Job: the conducting cage of a four-pole induction rotor, which drives a dry vacuum pump at 1,400 rpm on 50 Hz.

The laminated core is ready to receive it. It is 62 mm long and will be ground to 67.3 mm outside after the cage is in. It has 30 closed slots, each 3.2 mm wide at 31.3 mm radius and 1.4 mm wide at 22 mm radius, with round ends. They twist by 15° from end to end. Each has a section of 26 mm². The cage must fill them and join all bars at both ends.

The shaft through the middle is 21.54 mm. The finished rotor goes in through a 68 mm stator bore, and the bearing hubs stand 51 mm from the core's middle.

At the mean load of 2.2 N m the slip heats the cage with about 2.2 x (157.1 - 146.6) = 23 W. Output is 10,000 pumps a year.

Bars that twist by 15° inside closed slots cannot be pushed in, so the cage is die-cast straight through the core. The alloy is A380; the deep 26 mm² slots allow for its lower conductivity than pure aluminium's.

A ring 7 mm thick joins the bars at each end. With 30 bars and four poles, a ring carries 1/(2 sin 12°) = 2.4 times the current of one bar. Its section is about 124 mm², or 4.7 times a bar's, so the rings run at a lower current density than the bars.

Each ring is 66.4 mm outside. That covers the slots and stays 0.45 mm inside the core's finished surface, so the grinding wheel touches only steel. The 30 mm bore clears the shaft by 4.2 mm. Both round faces have 4° of draft, so the die opens along the axis.

The ends lie 38 mm from the middle, 13 mm short of the bearing hubs. The rotor is balanced after casting.

The model, in build123d:

```python
"""Rotor cage."""

from functools import cache
from math import radians, tan
from build123d import *

DRAFT = 1
STACK = 62
SLOTS = 24
RING_BORE = 30
RING_T = 7
BARS, BAR_D, BAR_R, BAR_ROOT_D, BAR_ROOT_R, SKEW = 30, 3.2, 31.3, 1.4, 22, 360 / SLOTS  # deep bars of 26 mm2 suit the A380 cage


def lean(length, angle=DRAFT):
    return length * tan(radians(angle))


def turned(*outline):
    """A solid of revolution about z from (radius, z) corners."""
    with BuildPart() as body:
        with BuildSketch(Plane.XZ):
            Polygon(*outline, align=None)
        revolve(axis=Axis.Z)
    return body.part


@cache
def rotor_bar():
    """Pear-shaped between parallel teeth, and skewed by one stator slot."""
    top, root = BAR_D / 2, BAR_ROOT_D / 2
    with BuildSketch(Plane.XY.offset(-STACK / 2)) as section:
        with BuildLine():
            ThreePointArc((BAR_R, -top), (BAR_R + top, 0), (BAR_R, top))
            Line((BAR_R, top), (BAR_ROOT_R, root))
            ThreePointArc((BAR_ROOT_R, root), (BAR_ROOT_R - root, 0), (BAR_ROOT_R, -root))
            Line((BAR_ROOT_R, -root), (BAR_R, -top))
        make_face()
    return Solid.extrude_linear_with_rotation(section.sketch.face(), (0, 0, 0), (0, 0, STACK), SKEW)


def end_rings():
    rim, slope = BAR_R + BAR_D / 2 + 0.3, lean(RING_T, 4)
    return [turned((RING_BORE / 2, s * STACK / 2), (rim, s * STACK / 2), (rim - slope, s * (STACK / 2 + RING_T)), (RING_BORE / 2 + slope, s * (STACK / 2 + RING_T))) for s in (-1, 1)]


bar = rotor_bar()
with BuildPart() as cage:
    add(end_rings())
    with PolarLocations(0, BARS):
        add(bar)

result = cage.part
```
